This closes the rear of a robot joint's motor, holds the rotor's rear bearing and carries a brake. Datum: the motor housing's end face and axis.

- Housing: 113.4 mm outside, 100.08 mm bore, four M3 threads on a 106.7 mm circle. The windings end 4 mm inside it.
- Bearing: 37 x 7 mm on a 25 mm shaft. Its inner end is 3 mm inside the housing. It must slide in its seat, pushed by a wave spring 2 mm high when fitted (90 N).
- Brake: 3.5 N m, seated 8 mm behind the datum. It has a 30.96 mm spigot, 1.5 mm high, and four M3 fixings on an 80 mm circle, at 45 degrees to the housing's.
- The motor's three leads leave together in a 6.5 mm sleeve, 38 mm from the axis and 22.5 degrees from a brake fixing.
- 100 a year.

The rotor runs true only if bearing seat and housing share one axis. So the seat and the locating spigot are turned in one chucking, from 6061 aluminium, which is light and conducts the motor's heat.

The spigot is 100.04 mm, with 0.04 mm of play in the housing, and 3 mm long, which keeps 1 mm off the windings. The flange is 8 mm thick and matches the housing's outside.

The seat is 37.02 mm, so the bearing slides. It is 9 mm deep: 7 for the bearing and 2 for the spring. That leaves a 2 mm floor for the spring to push on. The 31 mm bore through this floor centres the brake's spigot, which ends 0.5 mm below the spring.

Four 3.4 mm holes take the housing's screws. Four M3 threads run through the full 11 mm for the brake, and one 6.5 mm hole passes the leads.

The part in CadQuery (millimetres):

```python
"""Rear cap 32. The motor housing's end face lies at z = -59, with the motor toward +z and the brake toward -z."""

import math
import cadquery as cq

CLEAR = {3: 3.4}
SLIP = 0.04
BOND = 0.08
LEAD_ANGLE = 22.5
CAP_T = 8
CAP_SPIGOT = 3
THIN_BEARING = 7
WAVE_SPRING_H = 2

# the motor's rear end
shaft, bearing_race = 25, 37
posts, board, lead = 80, 88, 5
pilot, flange, stator, iron = 114, 6, 100, 35

wall_z = flange - 4 - THIN_BEARING
stator_top = wall_z - 8
back = stator_top - iron - 11
cap_back = back - CAP_T
cap_circle = (pilot - 0.6 + stator) / 2
lead_r = min(stator / 2 - 5, board / 2 - 6)
sleeve_d = lead + 1.5
spring_floor = back + CAP_SPIGOT - THIN_BEARING - WAVE_SPRING_H

# The rear bearing slides in its seat, on a wave spring; the small bore centres the brake.
race, rim, spigot, top = (bearing_race + 0.02) / 2, (pilot - 0.6) / 2, (stator + BOND - SLIP) / 2, back + CAP_SPIGOT
bore = shaft / 2 + 3

cap = (
    cq.Workplane("XZ")
    .polyline([(race, top), (spigot, top), (spigot, back), (rim, back), (rim, cap_back), (bore, cap_back), (bore, spring_floor), (race, spring_floor)])
    .close()
    .revolve(360, (0, 0, 0), (0, 1, 0))
)

# a lead-in chamfer on each square outside corner
cap = (
    cap.edges("%CIRCLE")
    .filter(lambda e: e.Center().z > top - 0.01 or e.radius() < race - 0.01 or e.radius() > spigot + 0.01)
    .chamfer(0.4)
)

lead_angle = math.radians(LEAD_ANGLE)
cap = (
    cap.copyWorkplane(cq.Workplane("XY", origin=(0, 0, top)))
    .polarArray(cap_circle / 2, 45, 360, 4)
    .hole(CLEAR[3])
    .polarArray(posts / 2, 0, 360, 4)
    .hole(3)
    .pushPoints([(lead_r * math.cos(lead_angle), lead_r * math.sin(lead_angle))])
    .hole(sleeve_d)
)

result = cap
```
